This housing turns on axis 1 of a welding robot and holds its arm and three oil-bathed gear trains. Datum: axis 1 at the flat joint to the gear pan below; x forward, y left, z up, in mm.

The arm's axis crosses at x 150, z 279. The arm's hub, 124 wide and 129 over the boss on its left, turns between two sides; gear covers join them at y ±138. Bearing seats in each side, from the arm's axis (x, z): 120 at 0, 0; 53 at −26.4, −134.5; 32 at −94.8, −147.1.

Upright train (x, y): 53 at −135.0, −23.6; 32 at −170.2, 36.4; motor pilot 80 at −136.5, 84.5, on a pad at z 76. A 60 mm cable sleeve rises through the middle.

Springs pull 176 above the arm's axis, at y ±105.5. Beside each spring's pin, two M6 screws hold a lifting eye. The arm's stops push the left side with 15 kN at radius 120, at −50° and 178° from forward. 1,500 yearly.

All three trains need their shafts at fixed centres, so one casting holds one end of every shaft but the motors'. Ductile iron takes the knocks from the stops, and sand casting with a core package forms three separate oil chambers.

The deck is a low box, open downward to the pan, with a 9 mm roof. Two cheeks rise from it. Each is a tub open outward, with a floor of 8 to 9 mm toward the arm and bosses only where bearings sit. Screw holes inside the sealing line are blind, so no oil creeps along a thread.

The left cheek takes the stops, so a buttress props it from the deck, hollowed from the rear to save iron. Each stop lug is 36 mm thick and 42 mm long. With the push 12 mm above the cheek, its root sees 15,000 × 12 / (42 × 36² / 6) = 20 MPa.

Lugs above the cheeks carry the springs and the lifting eyes. Bearing seats are bored from both sides and from below.

The model, in build123d:

```python
"""Shoulder housing. Here z counts from under the robot's base, so the joint to the gear pan is at z 196; axis 2 is the arm's axis."""

from functools import cache
from math import acos, atan2, cos, degrees, dist, radians, sin, tan
from typing import NamedTuple
from build123d import *

def polar(radius, angle, centre=(0, 0)):
    return (centre[0] + radius * cos(radians(angle)), centre[1] + radius * sin(radians(angle)))


def ring(diameter, count, first=0, centre=(0, 0)):
    return [polar(diameter / 2, first + 360 * k / count, centre) for k in range(count)]


SHOULDER_X = 150
SHOULDER_Z = 475
RANGE = {1: (-170, 170), 2: (-70, 70), 3: (-65, 70), 4: (-150, 150), 5: (-115, 115), 6: (-300, 300)}
DECK_Z = 196
DECK_TOP = 262
DECK_WALL = 8
DECK_PLAN = [(134, -137, 16), (134, 137, 16), (-62, 137, 80), (-104, 143, 80), (-166, 143, 40), (-232, 66, 50), (-232, 0, 50), (-204, -76, 30), (-72, -137, 30)]
PAN_SCREWS = [(120, -123), (120, 123), (58, 126), (-62, 128), (-192, 94), (-215, -14), (-176, -78), (-62, -125), (58, -125)]
PAN_DOWELS = [(122, -70), (122, 70)]
CHEEK = [(0, 0, 150), (-180, -69, 45), (-180, -172, 45), (-8, -172, 45)]  # circles about axis 2, forward and up
COVER_SCREWS = [*(polar(138, a) for a in (-30, 10, 50, 90, 130)), (-142, 40), (-186, -20), (-213, -84), (-200, -199), (-95, -205), (59, -144)]
COVER_DOWELS = [polar(138, -5), (-215, -158)]
TRAIN_1_Z = 100
SEAL_LIP = 69
CHEEK_IN = 78
TUB_FLOOR = 86
LOW_SEATS = 96
MAIN_SEAT = 98
SEAM = 138
HIGH_SEATS = 153
MOTOR_PAD = 172
MAIN_PILOT = 80
MAIN_BOLTS = 100
O_RING_ROOM = 85.2
O_RING_DEEP = 1.5
SPRING_RISE = 176
SPRING_Y = 105.5
ROLLER_L = 25
X, Y, Z = Vector(1, 0, 0), Vector(0, 1, 0), Vector(0, 0, 1)
PITCH = {3: 0.5, 4: 0.7, 5: 0.8, 6: 1, 8: 1.25, 10: 1.5, 12: 1.5, 16: 2}  # M12 is the fine thread of plugs and glands
LEAD_IN = 0.5
DRAFT = 1.5
TIE_THREAD = 4
M7, H7 = -0.01, 0.012  # over size: seats that a bearing is pressed or slid into
BEARINGS = {"608": (8, 22, 7), "6002": (15, 32, 9), "6005": (25, 47, 12), "6801": (12, 21, 5), "6804": (20, 32, 7), "6901": (12, 24, 6),
            "6904": (20, 37, 9), "6816": (80, 100, 10), "6818": (90, 115, 13), "6916": (80, 110, 16), "6917": (85, 120, 18),
            "20204": (20, 47, 14), "32005": (25, 47, 15)}  # bore, outside, width
CENTRE = [(0, 0)]
JIG_POINT = 118  # marks holes made in a drill jig and reamed to the full depth; this part has none


class Cut(NamedTuple):
    """A round machined feature: drill, tap, ream, spot (counterbore), room (clearance bore), seat (close bore) or groove (in a bore)."""
    kind: str
    at: Vector
    along: Vector
    d: float
    depth: float
    through: bool
    point: float  # of its drill, in degrees


class Gear(NamedTuple):
    module: float
    teeth: int
    start: float
    end: float
    shift: float = 0

    @property
    def backlash(self):
        """Off each tooth as ground after hardening; a mesh has twice as much."""
        return 0.02 * self.module

    @property
    def tip(self):
        return self.module * (self.teeth + 2 + 2 * self.shift)


def heading(a, b):
    return degrees(atan2(b[1] - a[1], b[0] - a[0]))


def apex(a, from_a, b, from_b, side=1):
    """The point at those distances from a and b, on the left (1) or right (-1) of the line from a to b."""
    span = dist(a, b)
    return polar(from_a, heading(a, b) + side * degrees(acos((span**2 + from_a**2 - from_b**2) / (2 * span * from_a))), a)


def holes(kind, plane, spots, d, depth, through=False, point=140, over=M7):
    """Cuts that go down into the plane, or up from it if the depth is negative."""
    way = plane.z_dir * (-1 if depth > 0 else 1)
    return [Cut(kind, plane.from_local_coords((*p, 0)), way, d + over if kind == "seat" else d, abs(depth), through, point) for p in spots]


def level(z):
    return Plane.XY.offset(z)


def flank(y):
    """The plane at y, drawn in x and z; it looks to the robot's right (-y)."""
    return Plane.XZ.offset(-y)


def across(x):
    """The plane at x, drawn in y and z; it looks forward."""
    return Plane.YZ.offset(x)


def outline(corners, plane=Plane.XY):
    """A face through corners (x, y) or (x, y, radius)."""
    points, path = [Vector(*c[:2]) for c in corners], []
    if sum(a.cross(b).Z for a, b in zip(points, points[1:] + points[:1])) < 0:
        return outline(corners[::-1], plane)
    for k, (corner, p) in enumerate(zip(corners, points)):
        if len(corner) < 3 or not corner[2]:
            path.append([p])
            continue
        back, on = (points[k - 1] - p).normalized(), (points[(k + 1) % len(points)] - p).normalized()
        half, radius = acos(back.dot(on)) / 2, corner[2]
        crown = p + (back + on).normalized() * (radius / sin(half) - radius)
        path.append([p + back * (radius / tan(half)), crown, p + on * (radius / tan(half))])
    return closed(path, plane)


def closed(path, plane=Plane.XY):
    """A face through single points and three-point arcs, joined by lines."""
    edges = []
    for part, following in zip(path, path[1:] + path[:1]):
        if len(part) == 3:
            edges.append(Edge.make_three_point_arc(*part))
        if (Vector(part[-1]) - Vector(following[0])).length > 1e-6:
            edges.append(Edge.make_line(part[-1], following[0]))
    return plane * Face(Wire(edges))


def hull(circles, plane=Plane.XY, grow=0):
    """The face inside a band laid anticlockwise round circles (x, y, radius)."""
    leaves = [heading(a, b) - degrees(acos((a[2] - b[2]) / dist(a[:2], b[:2]))) for a, b in zip(circles, circles[1:] + circles[:1])]
    arcs = [(c, leaves[k - 1], (leaves[k] - leaves[k - 1]) % 360) for k, c in enumerate(circles)]
    return closed([[polar(c[2] + grow, start + sweep * f, c) for f in (0, 0.5, 1)] for c, start, sweep in arcs], plane)


def disc(d, plane=Plane.XY, at=(0, 0)):
    return plane * Face(Wire.make_circle(d / 2, Plane((*at, 0))))


def oblong(x0, x1, y0, y1, radius=0, plane=Plane.XY):
    return outline([(x0, y0, radius), (x1, y0, radius), (x1, y1, radius), (x0, y1, radius)], plane)


def spun(profile, plane=Plane.XY, at=(0, 0), mode=Mode.ADD):
    """Revolves corners (radius, height) about the plane's normal."""
    origin = plane.from_local_coords((*at, 0))
    return revolve(outline(profile, Plane(origin, plane.x_dir, -plane.y_dir)), Axis(origin, plane.z_dir), mode=mode)


def bosses(plane, spots, d, height, draft=DRAFT, mode=Mode.ADD):
    """Round bosses, d across on the plane and narrowing away from it."""
    top = d / 2 - abs(height) * tan(radians(draft))
    profile = [(0, 0), (d / 2, 0), (top, height), (0, height)]
    add([spun(profile, plane, spot, Mode.PRIVATE) for spot in spots], mode=mode)


def machine(cuts):
    """Takes the cuts out of the piece; blind threads end in their tap drill."""
    tools = {}
    for cut in cuts:
        r, profile = cut.d / 2, [(0, 0)]
        profile += [(r + LEAD_IN, 0), (r, LEAD_IN)] if cut.kind == "seat" else [(r, 0)]
        profile.append((r, cut.depth))
        if cut.kind == "tap" and not cut.through:
            core = r - PITCH[cut.d] / 2
            profile += [(core, cut.depth), (core, cut.depth + 2 * PITCH[cut.d])]
        if cut.kind == "ream" and not cut.through:
            profile += [(r - 0.1, cut.depth)] if cut.point == JIG_POINT else [(r - 0.1, cut.depth), (r - 0.1, cut.depth + 1)]
        point = profile[-1][0] * tan(radians(90 - cut.point / 2)) if cut.kind in ("drill", "tap", "ream") and not cut.through else 0
        tool = spun([*profile, (0, profile[-1][1] + point)], Plane(cut.at, z_dir=cut.along), mode=Mode.PRIVATE)
        tools.setdefault((cut.kind, cut.d), []).append(tool)
    for alike in tools.values():
        add(alike, mode=Mode.SUBTRACT)


TICK_W, TICK_L, TICK_DEEP = 1.5, 5, 0.5


def cut_ticks(ticks):
    for floor in ticks:
        extrude(hull([(x, 0, TICK_W / 2) for x in (-TICK_L / 2, TICK_L / 2)], floor), 3 * TICK_DEEP, mode=Mode.SUBTRACT)


def slab(face, height, draft=0, edge=0):
    """A prism on a face, along its normal or against it, narrowing by the draft, with its far edge rounded."""
    plane = Plane(face.center(), z_dir=face.normal_at())
    flat, way = plane.to_local_coords(face), Z * abs(height)
    solid = Solid.extrude_taper(flat, way, draft) if draft else Solid.extrude(flat, way)
    if edge:
        solid = solid.fillet(edge, solid.faces().sort_by(Axis.Z)[-1].edges())
    return plane * (solid if height > 0 else solid.mirror(Plane.XY))


SYNC_Y = 58
SYNC_NOTCH = 4
MOTOR_PINION, FIRST_WHEEL = Gear(1.25, 17, 117, 131), Gear(1.25, 77, 118, 130)
SECOND_PINION, SECOND_WHEEL = Gear(1.5, 17, 130, 150), Gear(1.5, 76, 132, 148)
THIRD_PINION, MAIN_WHEEL = Gear(2, 17, 99, 132), Gear(2, 120, 100, 130)
BUSH_D, BUSH_THROW = 53, 0.2


def centres(a, b):
    return a.module * (a.teeth + b.teeth) / 2


class Train(NamedTuple):
    """A train's plane (z along its shafts, origin on the robot's axis), its shafts in it, and the way its motor's box points."""
    plane: Plane
    slow: tuple
    fast: tuple
    motor: tuple
    box: float

    @property
    def bush(self):
        """The middle of the seats of the slow shaft's eccentric bushes."""
        return polar(BUSH_THROW, heading(self.slow, self.fast), self.slow)


def handed(spots, hand):
    return [(p[0], hand * p[1], *p[2:]) for p in spots]


SIDE_MOTOR = (-150, -127)
SIDE_FAST = polar(centres(MOTOR_PINION, FIRST_WHEEL), -20, SIDE_MOTOR)
SIDE_SLOW = apex((0, 0), centres(THIRD_PINION, MAIN_WHEEL), SIDE_FAST, centres(SECOND_PINION, SECOND_WHEEL))
DECK_SLOW = polar(centres(THIRD_PINION, MAIN_WHEEL), 190)
DECK_FAST = apex((0, 0), 174, DECK_SLOW, centres(SECOND_PINION, SECOND_WHEEL), -1)
DECK_MOTOR = polar(centres(MOTOR_PINION, FIRST_WHEEL), 55, DECK_FAST)
HAND = {2: -1, 3: 1}  # axis 2 is driven from the left cheek, axis 3 from the right
TRAINS = {
    1: Train(level(TRAIN_1_Z), DECK_SLOW, DECK_FAST, DECK_MOTOR, 148),
    **{k: Train(Plane((SHOULDER_X, 0, SHOULDER_Z), X, Y * -h), *handed([SIDE_SLOW, SIDE_FAST, SIDE_MOTOR], h), -107 * h) for k, h in HAND.items()},
}
BUSH_W = BEARINGS["6005"][2]
TUB_R = 127
TUB = [(-50, 10, 68), (-180, -72, 22), (-172, -164, 30), (*SIDE_FAST, 51), (*SIDE_SLOW, 62)]
LUG_T, LUG_IN, EYE_SCREWS = 11, SPRING_Y + ROLLER_L / 2, [(-15, SPRING_RISE), (15, SPRING_RISE)]
DECK_PLUG, PLUG_BOSS, PLUG_SEAT, GUIDE_SCREWS = (-190, -14), 26, DECK_TOP + 4, [(68, 34), (68, 56)]
DECK_TIES = [(-84, -2), (-100, -100), (-205, 58)]
SEGMENT_OUT = 112
SEGMENT_ENDS = (22, 106)
SEGMENT_MARK = 64
STOP_IN, STOP_OUT, STOP_PAD_T, STOP_PAD_W, STOP_LUG = 100, 140, 30, 22, 36
ARM_STOPS = [(SEGMENT_ENDS[0] - RANGE[2][1] - 2, -1), (SEGMENT_ENDS[1] - RANGE[2][0] + 2, 1)]  # angle, and the way the arm's stop comes


def cheek_plane(angle):
    """The inner face of the left cheek, with x along the radius at that angle about axis 2."""
    return Plane(Pos(SHOULDER_X, 0, SHOULDER_Z) * flank(CHEEK_IN).location * Rot(0, 0, angle))


def shoulder_cuts():
    deck, train = level(DECK_Z), TRAINS[1]
    ceiling = train.plane.offset(HIGH_SEATS)
    cuts = [
        *holes("tap", deck, PAN_SCREWS, 8, -18),
        *holes("ream", deck, PAN_DOWELS, 8, -11),
        *holes("seat", ceiling, [train.bush], BUSH_D, -BUSH_W),
        *holes("seat", ceiling, [train.fast], 32, -9, over=H7),
        *holes("room", ceiling.offset(12), [train.slow], 40, -1),
        *holes("room", ceiling.offset(9), [train.fast], 26, -1),
        *holes("seat", ceiling, [train.motor], MAIN_PILOT, HIGH_SEATS - MOTOR_PAD - 3, True),
        *holes("room", train.plane.offset(MOTOR_PAD), [train.motor], O_RING_ROOM, O_RING_DEEP),
        *holes("tap", train.plane.offset(MOTOR_PAD), ring(MAIN_BOLTS, 4, train.box + 45, train.motor), 6, 12),
        *holes("seat", ceiling, CENTRE, 80, -8),
        *holes("room", ceiling.offset(8), CENTRE, 64, -7, True),
        *holes("tap", ceiling, [DECK_PLUG], 12, -13, True),
        *holes("tap", level(DECK_TOP), GUIDE_SCREWS, 5, 7.5),
        *holes("tap", level(DECK_TOP), DECK_TIES, TIE_THREAD, 6.5),
    ]
    for axis, hand in HAND.items():
        train = TRAINS[axis]
        at = train.plane.offset
        cuts += [
            *holes("seat", at(MAIN_SEAT), CENTRE, 120, 18, over=H7),
            *holes("seat", at(MAIN_SEAT - 18), CENTRE, 100, 9),
            *holes("room", at(SEAL_LIP + 2), CENTRE, 90, 2, True),
            *holes("seat", at(LOW_SEATS), [train.bush], BUSH_D, BUSH_W),
            *holes("seat", at(LOW_SEATS), [train.fast], 32, 9, over=H7),
            *holes("room", at(LOW_SEATS - 12), [train.slow], 40, 1),
            *holes("room", at(LOW_SEATS - 9), [train.fast], 26, 1),
            *holes("tap", at(SEAM), handed(COVER_SCREWS, hand), 8, 16),
            *holes("ream", at(SEAM), handed(COVER_DOWELS, hand), 8, 11),
            *holes("tap", at(SEAM), [(0, hand * SPRING_RISE)], 10, SEAM - LUG_IN, True),
            *holes("tap", at(SEAM), handed(EYE_SCREWS, hand), 6, LUG_T, True),
        ]
    return cuts


def both_sides(right):
    return [right, right.mirror(Plane.XZ)]


@cache
def shoulder_skin():
    side, deck = TRAINS[3].plane.offset, TRAINS[1]
    foot = [(-21, -279), (25, -201, 60), (82, -123), (40, -110), (-60, -150, 40), (-118, -222), (-21, -222)]
    with BuildPart() as cheek:
        add(slab(hull(CHEEK, side(SEAM)), CHEEK_IN - SEAM, edge=42))
        add(slab(outline(foot, side(SEAM - 4)), SEAL_LIP + 5 - SEAM))
        add(slab(oblong(-223, -60, -222, -140, 10, side(SEAM - 4)), CHEEK_IN + 12 - SEAM, edge=8))
        spun([(0, SEAL_LIP), (72, SEAL_LIP, 3), (78, CHEEK_IN + 1), (0, CHEEK_IN + 1)], side(0))
        add(slab(outline([(-30, 135), (30, 135), (24, SPRING_RISE + 13, 10), (-24, SPRING_RISE + 13, 10)], side(SEAM)), -LUG_T))
        extrude(disc(24, side(SEAM), (0, SPRING_RISE)), LUG_IN - SEAM)
    with BuildPart() as buttress:  # under the left cheek, which carries the lower arm
        extrude(outline([(30, DECK_Z), (90, DECK_Z), (90, 385), (30, DECK_TOP)], across(90)), 170)
        extrude(outline(foot, side(0)), -100, mode=Mode.INTERSECT)
    with BuildPart() as hollow:  # in the buttress, open to the rear
        extrude(outline([(39, DECK_TOP + 1, 4), (77, DECK_TOP + 1, 4), (77, 341, 4)], across(86)), 170)
        extrude(Pos(-10, 0, 0) * outline(foot, side(0)), -100, mode=Mode.INTERSECT)
    with BuildPart() as skin:
        add(slab(outline(DECK_PLAN, level(DECK_Z)), DECK_TOP - DECK_Z, DRAFT, 5))
        top = level(DECK_TOP - 6)
        for spot, d, height in ((deck.motor, 114, 10), (deck.slow, 66, 11), (deck.fast, 44, 8), ((0, 0), 96, 5), (DECK_PLUG, PLUG_BOSS, PLUG_SEAT - DECK_TOP)):
            bosses(top, [spot], d, height + 6, 4)
        add([*both_sides(cheek.part), buttress.part])
        add(hollow.part, mode=Mode.SUBTRACT)
        for angle, way in ARM_STOPS:
            extrude(oblong(STOP_IN - 12, STOP_OUT + 12, *sorted((0, way * STOP_PAD_T)), 0, cheek_plane(angle)), STOP_PAD_W + 4, mode=Mode.SUBTRACT)
            lug = oblong(STOP_IN - 1, STOP_OUT + 1, *sorted((way * STOP_PAD_T, way * (STOP_PAD_T + STOP_LUG))), 1, cheek_plane(angle).offset(STOP_PAD_W + 1))
            extrude(lug, -STOP_PAD_W - 20)
        extrude(oblong(SEGMENT_OUT + 2, SEGMENT_OUT + 20, -SYNC_NOTCH / 2, SYNC_NOTCH / 2, 1, cheek_plane(SEGMENT_MARK)), -10)  # sync rib of axis 2
        bosses(level(DECK_Z), [(-229.5, SYNC_Y)], 9, 40)  # sync rib of axis 1
        add(slab(oblong(-22, 28, -148, -130, 3, level(DECK_Z)), 24, DRAFT, 2))  # the pad on the right side
    return skin.part


@cache
def shoulder_rooms():
    """The oil chambers of axis 1, of the right cheek and of the left."""
    side, deck = TRAINS[3].plane.offset, TRAINS[1]
    ceiling = TRAIN_1_Z + HIGH_SEATS
    with BuildPart() as chamber:
        plan = Face(outline(DECK_PLAN).outer_wire().offset_2d(-DECK_WALL - 1))
        extrude(level(DECK_Z - 10) * plan, ceiling - DECK_Z + 10, dir=Z)
        bosses(level(ceiling), PAN_SCREWS + PAN_DOWELS, 19, DECK_Z - 10 - ceiling, 0.5, Mode.SUBTRACT)
        for spot, d in ((deck.slow, SECOND_WHEEL.tip + 5), (deck.fast, FIRST_WHEEL.tip + 5)):
            extrude(disc(d, level(ceiling), spot), DECK_Z - 10 - ceiling)
        bosses(level(ceiling), GUIDE_SCREWS + DECK_TIES, 16, -3, 15, Mode.SUBTRACT)
    with BuildPart() as tub:
        add(slab(disc(2 * TUB_R, side(SEAM + 10)), TUB_FLOOR - SEAM - 10, edge=18))
        add(slab(hull(TUB, side(SEAM + 10)), TUB_FLOOR - SEAM - 9, edge=18))
        for spot, d, top in (((0, 0), 140, MAIN_SEAT), (SIDE_SLOW, 68, LOW_SEATS), (SIDE_FAST, 48, LOW_SEATS)):
            bosses(side(TUB_FLOOR - 1), [spot], d, top - TUB_FLOOR + 1, 5, Mode.SUBTRACT)
        extrude(disc(82, side(SEAL_LIP - 10)), 50)
    return [chamber.part, *both_sides(tub.part)]


skin = shoulder_skin()
cuts = shoulder_cuts()
room = shoulder_rooms()
ticks = ()

with BuildPart() as piece:
    add(skin)
    if room:
        add(room, mode=Mode.SUBTRACT)
    machine(cuts)
    cut_ticks(ticks)

result = piece.part
```
